A model lifeboat's painted canopy has a dark side window to port. The canopy must look right from outside and keep spray out.

- The opening is 54 mm long and 15 mm high, with 3.5 mm corners. Seen from the side, its centre lies 153 mm aft of amidships and 191 mm above the keel.
- The canopy is ABS, 2.2 mm thick, and curves both ways. At the window's middle its outside stands 117, 105 and 84 mm from the centreline at heights of 172, 195 and 214 mm.
- Outside, the window follows the canopy's surface without a step.
- It is fitted from inside, where 10 mm of depth is free, and is never removed.
- It carries no load but splashes.

Two are needed a year. They should look like smoked glass.

A flat pane would leave a step in this double-curved canopy, and a forming tool for two windows a year isn't worth making. The window is therefore printed in smoked resin, with the canopy's own curve on its face.

It has two steps. The outer one is a plug that fills the opening, 0.1 mm smaller all round, and ends flush with the canopy's outside. The inner one is a rim that reaches 4 mm past the opening on every side and lies against the canopy's inner surface. It is 2 mm thick, measured across the boat.

The rim does the work. It sets the depth from the canopy's inner surface, so the face comes out flush when the window is pressed home from inside, provided that the canopy is 2.2 mm thick there. A formed canopy can be some tenths thinner or thicker. The piece cut out of the opening is therefore measured first, and `WALL` is set to its thickness before the window is printed. The rim also gives about 700 mm² for adhesive, which seals out the spray.

The part in build123d (millimetres):

```python
"""Port window."""

import functools
import math
from bisect import bisect
from build123d import *

BEAM = 285
WALL = 2.2
HULL_ROWS = [(146, -375, 376, 132, 2.5, 2.5), (120, -372, 371, 130.5, 2.5, 2.45), (90, -368, 359, 126, 2.4, 2.35), (67, -365, 342, 117, 2.25, 2.25),
             (57, -358, 332, 110, 2.1, 2.2), (45, -300, 316, 96, 2, 2.15), (26, -228, 280, 62, 2, 2.1), (6, -170, 215, 20, 2.4, 2.4)]
CANOPY_ROWS = [(z, -end, end, half, n, n) for z, end, half, n in
               [(116, 375, 131, 2.5), (145, 372, 128.5, 2.5), (172, 365, 122, 2.6), (195, 346, 110, 2.65), (214, 307, 90, 2.65), (227, 250, 58, 2.7), (232, 190, 22, 2.7)]]
CUPOLA_ROWS = [(196, -300, -160, 66, 2, 2), (238, -293, -174, 56, 2, 2), (260, -280, -188, 44, 2, 2), (273, -260, -208, 26, 2, 2), (278, -242, -226, 8, 2, 2)]
WINDOW_Y, WINDOW_Z, WINDOW_L, WINDOW_H, WINDOW_R, WINDOW_LAP = -153, 191, 54, 15, 3.5, 4


def plan_point(aft, fore, half, n_aft, n_fore, turn):
    c, s = math.cos(turn), math.sin(turn)
    n = n_fore if s > 0 else n_aft
    k = (abs(c) ** n + abs(s) ** n) ** (-1 / n)
    return half * c * k, (aft + fore) / 2 + (fore - aft) / 2 * s * k


def closed_curve(points):
    return Wire([Edge.make_spline(points, periodic=True, parameters=list(range(len(points) + 1)))])


def waterline(z, *plan):
    return closed_curve([(*plan_point(*plan, math.pi + k * math.pi / 20), z) for k in range(40)])


def faired(rows, count):
    """Rows at even steps on curves that pass through the given ones without overshooting."""
    steps = [math.hypot(b[0] - a[0], b[3] - a[3]) for a, b in zip(rows, rows[1:])]
    rates = [[(v - u) / h for u, v in zip(a, b)] for a, b, h in zip(rows, rows[1:], steps)]
    slopes = [rates[0], *([2 * p * q / (p + q) if p * q > 0 else 0 for p, q in zip(a, b)] for a, b in zip(rates, rates[1:])), rates[-1]]
    out = []
    for i in range(count):
        s, k = i * sum(steps) / (count - 1), 0
        while k < len(steps) - 1 and s > steps[k]:
            s, k = s - steps[k], k + 1
        t, h = s / steps[k], steps[k]
        out.append([(1 + 2 * t) * (1 - t) ** 2 * a + t * (1 - t) ** 2 * h * p + t * t * (3 - 2 * t) * b + t * t * (t - 1) * h * q
                    for a, b, p, q in zip(rows[k], rows[k + 1], slopes[k], slopes[k + 1])])
    return out


def inset(rows, wall):
    """The waterlines of a surface that lies one wall inside the rows."""
    fine, up = faired(rows, 161), math.copysign(1, rows[-1][0] - rows[0][0])
    profiles = []
    for i, side in ((1, -1), (2, 1), (3, 1)):
        line = []
        for k, row in enumerate(fine):
            a, b = fine[max(k - 1, 0)], fine[min(k + 1, 160)]
            lean = math.atan2(side * (a[i] - b[i]), up * (b[0] - a[0]))
            line.append((up * row[0] - wall * math.sin(lean), row[i] - side * wall * math.cos(lean)))
        profiles.append(line)

    def across(line, z):
        k = min(max(bisect([p[0] for p in line], z), 1), 160)
        (z0, v0), (z1, v1) = line[k - 1], line[k]
        return v0 + (v1 - v0) * (z - z0) / (z1 - z0)
    levels = [z for z, _ in profiles[2][:-1:8]] + [up * rows[-1][0] - wall]
    return [(up * z, *(across(line, z) for line in profiles), *row[4:]) for z, row in zip(levels, fine[::8])]


@functools.cache
def skin(name, wall=0.0):
    return Solid.make_loft([waterline(*row) for row in inset({"hull": HULL_ROWS, "canopy": CANOPY_ROWS, "cupola": CUPOLA_ROWS}[name], wall)])


def opening(x, y, width, length, r):
    with BuildSketch() as sketch:
        with Locations((x, y)):
            RectangleRounded(width, length, r)
    return sketch.sketch


def window_opening(more=0.0):
    return opening(WINDOW_Y, WINDOW_Z, WINDOW_L + 2 * more, WINDOW_H + 2 * more, WINDOW_R + more)


def make_starboard_window():
    """It fills its opening flush, and is bonded behind the canopy by a rim."""
    with BuildPart() as part:
        extrude(Plane.YZ * window_opening(WINDOW_LAP), amount=BEAM / 2)
        add(skin("canopy"), mode=Mode.INTERSECT)
        add(Pos(-2, 0, 0) * skin("canopy", WALL), mode=Mode.SUBTRACT)
        rim = Solid.extrude((Plane.YZ * (window_opening(WINDOW_LAP + 1) - window_opening(-0.1))).face(), (BEAM / 2, 0, 0))
        add(rim - skin("canopy", WALL), mode=Mode.SUBTRACT)
    return part.part


with BuildPart() as part:
    add(mirror(make_starboard_window(), Plane.YZ, mode=Mode.PRIVATE))

result = part.part
```
